Fourteen equal blocks of fins fill an air-blown cooler for oil and helium. Each fills 64 mm along the tubes and half the cooler's height, 256 mm.

- Tubes: copper, 10 mm outside, slid in loose and then expanded to 10.3 mm.
- Tube places: four rows, 27.7 mm apart in the air's direction, eight tubes to a row at a pitch of 32 mm. The lowest tube lies 8 mm over the block's lower edge in the first and third rows, and 24 mm in the others.
- Depth available in the air's direction: 140 mm.
- Heat: about 340 W a block. At least 0.8 m² of plate surface is wanted.
- Room air with dust; the cooler is blown clean once a year.
- 4,200 blocks a year.

At 4,200 blocks of 20 plates, a fin press earns its place: 84,000 equal plates a year. Soft 1050 aluminium conducts well and lets the collars be drawn from 0.2 mm sheet.

Each plate is 111 × 256 mm, four row spacings deep, so every tube has about the same fin around it. With 32 holes of 10.2 mm, both faces give 0.052 m² a plate, or 1.03 m² a block.

The pitch is 3.2 mm. That leaves 3 mm between plates, open enough for compressed air to drive the dust out. The drawn collars reach from one plate to the next, so they set the pitch without spacers and wrap each tube over the block's full length. The tubes slide in with 0.2 mm of play and grip the collars once they are expanded. The hole pattern repeats after 256 mm, so one block serves both halves of the cooler.

The part in build123d (millimetres):

```python
"""Fin pack. Half the coil's height: plates with drawn collars, into which the tubes are expanded.
z runs along the tubes, y is the height over the block's lower edge, and the air flows toward -x."""

import math
from build123d import *

TUBE_PITCH = 32
TUBES = 16
ROWS = 4
ROW_STEP = TUBE_PITCH * math.cos(math.radians(30))
FAN_Z, COIL_X = 750, -222
GAS_ROW_X, COIL_H = COIL_X + (ROWS - 1) * ROW_STEP / 2, TUBES * TUBE_PITCH
COIL_Z = FAN_Z - COIL_H / 2
FINS, FIN_PITCH, FIN_T, FIN_W = 20, 3.2, 0.2, 111
PACK_LONG = FINS * FIN_PITCH
TUBE_HOLE = 10.2


def coil_tube(row, k):
    """x and z of a cooler tube in the whole machine, where z is the height; counted from below; row 0 meets the air first."""
    return GAS_ROW_X - row * ROW_STEP, COIL_Z + TUBE_PITCH * (0.25 + 0.5 * (row % 2) + k)


def disc(d, z0, z1, places=((0, 0),), plane=Plane.XY, mode=Mode.ADD):
    """Cylinders square to the plane, from z0 to z1."""
    with BuildSketch(plane.offset(z0)) as circles:
        with Locations(*places):
            Circle(d / 2)
    extrude(circles.sketch, amount=z1 - z0, dir=plane.z_dir, mode=mode)


def bore(d, z0, z1, places=((0, 0),), plane=Plane.XY):
    disc(d, z0, z1, places, plane, Mode.SUBTRACT)


def coil_holes(tubes, z0):
    return [(x - COIL_X, z - z0) for row in range(ROWS) for x, z in (coil_tube(row, k) for k in range(tubes))]


holes = coil_holes(TUBES // 2, COIL_Z)
with BuildPart() as pack:
    with Locations(*[(0, 0, k * FIN_PITCH) for k in range(FINS)]):
        Box(FIN_W, COIL_H / 2, FIN_T, align=(Align.CENTER, Align.MIN, Align.MIN))
    disc(TUBE_HOLE + 2 * FIN_T, 0, PACK_LONG, holes)
    bore(TUBE_HOLE, 0, PACK_LONG, holes)

result = pack.part
```
